Inside a resin-cast servo motor, a copper strap collects the protective earth. This part brings it out through the rear bracket. Heights are from the strap's rear face, along the part's own axis.

- Strap: 0.5 mm thick, with a 2.1 mm hole, soldered to this part. Its section is 0.8 mm².
- Resin surrounds the part from 0 to 3.1 mm.
- Bracket: a 5.1 mm hole from 5.4 to 11.7 mm. The part also sets the bracket's angle as it is lowered on.
- Earth tag: lies on the part's end at 12.9 mm, with a 3.4 mm hole. An M3 screw holds it and reaches 4.3 mm below the tag.
- The part must not turn when that screw is tightened.
- It must pass a 25 A earth bond test.
- Quantity: 100,000 a year.

This is a round, threaded conductor that must take solder, so it is turned from free-cutting C360 brass and tinned. One chucking does all of it.

A 2 mm pip, 0.5 mm long, drops through the strap and locates the post for soldering. The body is 4.5 mm across, which leaves 0.3 mm all round in the bracket's hole: close enough to set the angle, loose enough to assemble. The foot is knurled, so that the resin holds it against the screw's torque, about 0.6 N m for an M3. A plain cylinder would leave that to the resin's bond on smooth tin, at 6 MPa over all 3.1 mm, which can't be trusted. The straight knurl of 0.5 mm pitch has 28 grooves, 0.2 mm deep, from 0 to 2.4 mm, where it stays within the resin. To turn the post, the screw would have to shear the resin in the grooves, and it loads that to only some 10 MPa. The foot is turned to 4.35 mm before the knurl is rolled, which raises its crests to 4.5 mm.

The end has a slim lead-in, only 0.15 mm wide and 0.6 mm long. A wider one would eat the face on which the tag bears. As it is, a ring from 3.4 to 4.2 mm across remains, 4.8 mm² or six times the strap's section. The M3 thread is 6 mm deep for a screw that enters 4.3 mm. Around it, 8.8 mm² of brass carries the current.

The part in build123d (millimetres):

```python
"""Earth post. Its knurled foot is moulded in; it stands through the rear bracket, which it clocks. z = 0 lies on the strap."""

from math import radians, tan
from build123d import *

DRAFT = 0.5
M3 = 3
M3_PITCH = 0.5
SHEET_T = 0.35
SHEETS = 72
CORE_L, CORE_MID = SHEETS * SHEET_T, 26.3
CORE_REAR = CORE_MID + CORE_L / 2
CHEEK_H = 4.4
LINK_BOARD_Z = CORE_REAR + CHEEK_H
LINK_BOARD_T = 1
STRAP_Z = LINK_BOARD_Z + LINK_BOARD_T
STRAP_T = 0.5
EARTH_POST_D = 4.5
EARTH_PIP_D = 2
EARTH_KNURL_L, EARTH_KNURL_GROOVES, EARTH_KNURL_FLANK = 2.4, 28, 0.28  # 0.5 pitch, 0.2 deep; it ends within the resin
EARTH_THREAD_L = 6
EARTH_LEAD_W, EARTH_LEAD_L = 0.15, 0.6  # a slim lead-in leaves the post a flat face for the earth tag
TAG_RISE = 1.2
DECK_Z = 56.5


def lean(height, angle=DRAFT):
    return height * tan(radians(angle))


def profile(*points, rounds=(), radius=1):
    """A half section of (r, z) points to revolve about Z; the points numbered in rounds are filleted."""
    with BuildSketch() as half:
        Polygon(*points, align=None)
        if rounds:
            fillet([half.vertices().sort_by_distance((*points[k], 0))[0] for k in rounds], radius)
    return Plane.XZ * half.sketch


EARTH_POST_L = DECK_Z + TAG_RISE - STRAP_Z - STRAP_T


def earth_post_contour():
    side, pip = EARTH_POST_D / 2, EARTH_PIP_D / 2
    return [(pip, -STRAP_T), (pip, 0), (side, 0), (side, EARTH_POST_L - EARTH_LEAD_L), (side - EARTH_LEAD_W, EARTH_POST_L)]


def earth_post_knurl():
    """The knurl's square-cornered grooves, which the resin fills; the crests keep the post's diameter."""
    with BuildSketch() as grooves:
        with PolarLocations(EARTH_POST_D / 2, EARTH_KNURL_GROOVES):
            Rectangle(EARTH_KNURL_FLANK, EARTH_KNURL_FLANK, rotation=45)
    return grooves.sketch


def earth_post_hole():
    return end_hole(M3, M3_PITCH, EARTH_THREAD_L, 0.1)


def end_hole(thread, pitch, length, mouth=0.3):
    """(r, depth) of a tapped centre hole with its 60 degree seat."""
    drill, deep = (thread - pitch) / 2, length + 3 * pitch
    return [(thread / 2 + mouth, 0), (thread / 2, lean(mouth, 60)), (thread / 2, length), (drill, length), (drill, deep), (0, deep + lean(drill, 20))]


hole = [(r, EARTH_POST_L - depth) for r, depth in earth_post_hole()]
with BuildPart() as post:
    revolve(profile((0, -STRAP_T), *earth_post_contour(), *hole))
    extrude(earth_post_knurl(), EARTH_KNURL_L, mode=Mode.SUBTRACT)

result = post.part
```
